The door of a busway box turns on a vertical 4 mm pin, and this half of the hinge holds the pin to the box's end wall and carries the door's earth connection. The pin is 225 mm long, with its axis 3.62 mm outside the wall and 18 mm behind the box's front rim; the painted wall has three 4.5 mm holes, 100 mm apart and 28 mm behind the rim, with a serrated lock washer under each nut inside, the door's half has four knuckles 24.4 mm long at a pitch of 50 mm, crimped on the pin, and the shut door's edge reaches back to 12 mm behind the rim. A hook stick's pull of 150 N and the door's weight act down along the pin; make 1,500 a year, for dry rooms.

Five knuckles stand between and outside the door's four, with 0.6 mm of play at each face. The downward pull lands on those faces.

The leaf is 1.52 mm DC01, laser-cut flat and curled. The curl's inside radius of 2.1 mm is 1.4 thicknesses, which soft sheet takes without cracking. Its outside radius is 2.1 + 1.52 = 3.62 mm, exactly the pin's distance from the wall, so the leaf lies flat on the wall without a step.

The bore is 4.2 mm, so the pin turns freely. It is masked during powder coating: 60 µm on each side would use 0.12 of the 0.2 mm play and would also insulate the door from earth.

Three M4 studs are clinched into 4 mm holes, 10 mm from the pin's axis. Their nuts sit inside the box, so nobody can unscrew the hinge while the door is locked. The serrated washers under them bite through the wall's paint and take the earth from the studs to the box.

The part in CadQuery (millimetres):

```python
"""Wall leaf, drawn lying flat: y runs along the pin's axis from its middle, -x points away from the box's rim, and the wall's outside is at z = -3.62."""

from math import cos, radians, sin
import cadquery as cq

SHEET = 1.52
HINGE_PIN = 4
HINGE_PLAY = 0.2
HINGE_LENGTH = 225
HINGE_STUDS = (-100, 0, 100)
HINGE_EDGE = 10


def swung(point, about, angle):
    """A point (x, z) turned about another; a positive angle takes what is above toward -x."""
    x, z, a = point[0] - about[0], point[1] - about[1], radians(angle)
    return about[0] + x * cos(a) - z * sin(a), about[1] + x * sin(a) + z * cos(a)


bore = HINGE_PIN + HINGE_PLAY
t = SHEET
width = 17
length = HINGE_LENGTH
count = 9
studs = HINGE_STUDS

r, pitch = bore / 2, length / count
curl = 360 - 75
inner, outer = (0, -r), (0, -r - t)

# The flat leaf and its rolled knuckle, in one profile
leaf = (
    cq.Workplane("XZ")
    .moveTo(*inner)
    .lineTo(-width, -r)
    .lineTo(-width, -r - t)
    .lineTo(*outer)
    .threePointArc(swung(outer, (0, 0), curl / 2), swung(outer, (0, 0), curl))
    .lineTo(*swung(inner, (0, 0), curl))
    .threePointArc(swung(inner, (0, 0), curl / 2), inner)
    .close()
    .extrude(length / 2, both=True)
)

# Gaps for the other leaf's knuckles
gaps = (
    cq.Workplane("XY")
    .rarray(1, 2 * pitch, 1, count // 2)
    .rect(bore + 2 * t + 1, pitch + 0.6)
    .extrude(bore, both=True)
)

# Stud holes
stud_holes = (
    cq.Workplane("XY")
    .pushPoints([(-HINGE_EDGE, y) for y in studs])
    .circle(4 / 2)
    .extrude(-bore)
)

result = leaf.cut(gaps).cut(stud_holes)
```
